Inside a centrifuge's drum, a lever swings sideways to lock and free the lid. Seen from the front, from its 7.94 mm pivot stud's shoulder, it carries a lock pin's 4 mm tenon 5 mm right and 79 mm up, which must move 6.5 mm left; a solenoid's 3 mm cross pin, in a 3 mm fork, pulls it straight right with 12 N from 7.5 mm left, 77.2 mm down and 26 mm back; a hand key pushes it right, 85 mm down; a switch lever touches its edge 7 mm left and 38 mm down; and, with it locked, a driver from behind must reach 5.5 mm screw heads 31 mm straight up and 67.5 mm down. The lid's hook can pull the pin upward with 150 N, 7.3 mm in front of the shoulder; we build 3,000 a year for rooms of 10 to 40 °C.

The lock pin sits at the stud's shoulder and the solenoid 26 mm further back, so the lever is a strip with two opposite bends. Laser cutting and bending need no special die at 3,000 a year. The zinc-plated S235 sheet, 2.66 mm thick, enters the 3 mm fork.

The weak section is a 9.4 × 7 mm slot for the driver, which leaves 8.6 mm of the 18 mm width. The hook pulls 8.7 mm in front of the sheet's middle: 150 × 8.7 / (8.6 × 2.66² / 6) = 129 MPa in bending, against a yield of 235 MPa.

Low down, the tail narrows to 8.6 mm and keeps 3.2 mm left of the centreline, so the driver passes beside it. The tail's end moves in an arc while the solenoid pulls straight, so the cross pin gets an upright slot, 5.5 × 3.3 mm. A drilled 8 mm pivot hole runs closely on the stud.

CAD program (build123d, mm):

```python
"""Latch, drawn locked. A screwdriver passes it to both screws, whose heights are CONSOLE_BOLTS.

The origin is on the drum's axis at bench level; the front is toward -Y and up is +Z.
The pivot stud's shoulder is at (0, LATCH_Y, LATCH_Z).
"""

from build123d import *

THICK = 2.66
DRUM_R = 195
FOOT_H = 22
FLOOR = FOOT_H + THICK
ROD_D = 8
CONSOLE_BOLTS = (47.5, 146)
LATCH_Y = -190.2
LATCH_Z = 115
TAIL_Y = -164
CRANK_Z = 62
LOCK_X = 5
LOCK_Z = 194
TENON_D = 4
COIL_AXIS = 13.1
TAIL_X = -7.5
TAIL_W = 8.6
TAIL_Z = FLOOR + COIL_AXIS
CUT = Mode.SUBTRACT


def outline(corners):
    """A face from corners (x, y) or (x, y, radius)."""
    with BuildSketch() as sketch:
        Polygon(*[c[:2] for c in corners], align=None)
        for x, y, radius in (c for c in corners if len(c) > 2 and c[2]):
            fillet(sketch.vertices().sort_by_distance((x, y, 0))[0], radius)
    return sketch.sketch


back, tail, low = LATCH_Y + THICK, TAIL_Y - THICK / 2, FLOOR + 1.5
left, right, shoulder = TAIL_X - TAIL_W / 2, TAIL_X + TAIL_W / 2, CONSOLE_BOLTS[0] + 3.5
with BuildPart() as latch:
    with BuildSketch(Plane.YZ):
        add(outline([(LATCH_Y, LOCK_Z + 6), (LATCH_Y, CRANK_Z, 2 * THICK), (tail, CRANK_Z, THICK), (tail, low), (tail + THICK, low),
                     (tail + THICK, CRANK_Z + THICK, 2 * THICK), (back, CRANK_Z + THICK, THICK), (back, LOCK_Z + 6)]))
    extrude(amount=12, both=True)
    with BuildSketch(Plane.XZ):
        add(outline([(left, low, 2), (right, low, 2), (right, shoulder, 3), (11, shoulder, 1),
                     (11, LOCK_Z + 6, 5), (-7, LOCK_Z + 6, 5), (-7, CRANK_Z + 11, 2), (left, CRANK_Z + 8, 2)]))
        with Locations((0, LATCH_Z)):
            Circle(ROD_D / 2, mode=CUT)
        with Locations((LOCK_X, LOCK_Z)):
            Circle(TENON_D / 2 + 0.05, mode=CUT)
        with Locations((TAIL_X, TAIL_Z)):
            SlotOverall(5.5, 3.3, rotation=90, mode=CUT)
        with Locations((1.2, CONSOLE_BOLTS[1])):
            SlotOverall(9.4, 7, mode=CUT)
    extrude(amount=DRUM_R, mode=Mode.INTERSECT)

result = latch.part
```
